Please design the lug that joins a seat-lift arm to its two end pins. A pair is used, one each side of the middle plane.

Datum is the arm's pivot. The arm is a steel tube 60 mm wide and 30 mm deep, with a 3 mm wall and corners rounded at 4.5 mm, that ends 272 mm along and is open there. The seat hinge pin lies at 297 mm on the tube's axis. The lift link's pin lies at 231 mm, 46 mm ahead of the axis. Both pins are 12 mm. The linkage between the lugs reaches 18.8 mm from the middle plane.

Under 1,000 N on the raised seat, the pair takes 4.6 kN at the link's pin and 3.0 kN at the hinge. The two forces pull largely against each other. A rider on the back edge of the lowered seat puts 5.8 kN on the hinge. The pins must stay in line across the pair, and the edges are within reach of hands. We need 1,200 pieces a year.

One flat plate can hold both pins, so their opposing forces meet in the plate. The weld takes their difference, 1.6 kN for the pair, and the moment that they leave because their lines lie apart. I cut it from 8 mm S355 by laser.

The foot stands on the tube's front face for 50 mm, from 222 to 272 mm, and then turns the corner onto the tube's end. The weld therefore runs in two directions. On the open end it finds only the edge of the side wall, so I count only the front face. With the seat raised, the link's pin pulls 3.6 kN along the arm and 2.8 kN ahead, and the hinge 2.5 kN and 1.6 kN the other way. About the middle of the foot that makes 3.6 × 31 + 2.8 × 16 + 2.5 × 15 + 1.6 × 50 = 274 N m for the pair. The rider on the back edge of the lowered seat leaves less: the link's pin then pulls 3.2 kN along the arm and 0.5 kN toward the tube, and the hinge 5.7 kN toward the pivot and 0.9 kN ahead, which makes 3.2 × 31 − 0.5 × 16 + 5.7 × 15 − 0.9 × 50 = 132 N m. Outside each lug only 2 mm of the tube's width is left, on its rounded corner, so the weld there gets no full throat and I don't count it. The 3 mm fillet inside, with a throat of 2.1 mm, bears half of the 274 N m alone at 137,000 ÷ (2.1 × 50² ÷ 6) = 157 MPa, and the difference adds 8 MPa. Fillets on S355 bear about 240 MPa. The lugs' inner faces are 20 mm from the middle plane, 1.2 mm clear of the linkage, and their outer faces at 28 mm stay inside the tube's width.

The eye at the link's pin has a radius of 12 mm. Half of 4.6 kN on the two 6 mm ligaments gives 2,300 ÷ (2 × 6 × 8) = 24 MPa. The hinge's eye has 14 mm, where half of 5.8 kN gives 23 MPa.

The holes are reamed in line after welding, because weld shrinkage would put finished holes out of line. The model shows them finished at 12 mm; the laser cuts them at 11.5 mm. Tumbling takes off the sharp edges.

The model, in FreeCAD:

```python
"""Arm lug. y and z count from the arm's pivot, z along the arm and -y ahead; x counts from the middle of the plate, which stands 24 mm from the middle plane."""

import math
import FreeCAD as App
import Part
from FreeCAD import Vector

PLATE_T = 8
ARM_H = 30
ARM_END = 272
ARM_LINK = (231, 46)
ARM_HINGE = 297
PIN_D = 12
LEAD_IN = 0.5


def polar(origin, radius, angle):
    return Vector(0, origin[0] + radius * math.cos(math.radians(angle)), origin[1] + radius * math.sin(math.radians(angle)))


def belt(circles):
    """A face bounded by circles (y, z, radius), anticlockwise, and their tangents."""
    ways, edges = [], []
    for (u, v, r), (p, q, s) in zip(circles, circles[1:] + circles[:1]):
        ways.append(math.degrees(math.atan2(q - v, p - u) - math.acos((r - s) / math.hypot(p - u, q - v))))
    for k, circle in enumerate(circles):
        after, radius = circles[(k + 1) % len(circles)], circle[2]
        sweep = (ways[k] - ways[k - 1]) % 360
        if radius:
            edges.append(Part.Arc(*[polar(circle, radius, ways[k - 1] + sweep * f) for f in (0, 0.5, 1)]).toShape())
        edges.append(Part.LineSegment(polar(circle, radius, ways[k]), polar(after, after[2], ways[k])).toShape())
    return Part.Face(Part.Wire(edges))


def plate(face, thickness, holes, lead_in):
    """A flat piece about its middle plane, with holes (y, z, diameter) for pins, which take the lead-in."""
    part = face.translated(Vector(-thickness / 2, 0, 0)).extrude(Vector(thickness, 0, 0))
    for y, z, d in holes:
        part = part.cut(Part.makeCylinder(d / 2, thickness + 2, Vector(-thickness / 2 - 1, y, z), Vector(1, 0, 0)))
    rims = [e for e in part.Edges if isinstance(e.Curve, Part.Circle) and round(2 * e.Curve.Radius, 2) == PIN_D]
    return part.makeChamfer(lead_in, rims)


face, link = -ARM_H / 2, (-ARM_LINK[1], ARM_LINK[0])
edge = belt([(face, 222, 0), (face, ARM_END, 0), (13, ARM_END, 0), (0, ARM_HINGE, 14), (-26, ARM_HINGE, 10), (*link, 12)])

result = plate(edge, PLATE_T, [(*link, PIN_D), (0, ARM_HINGE, PIN_D)], LEAD_IN)
Part.show(result)
```
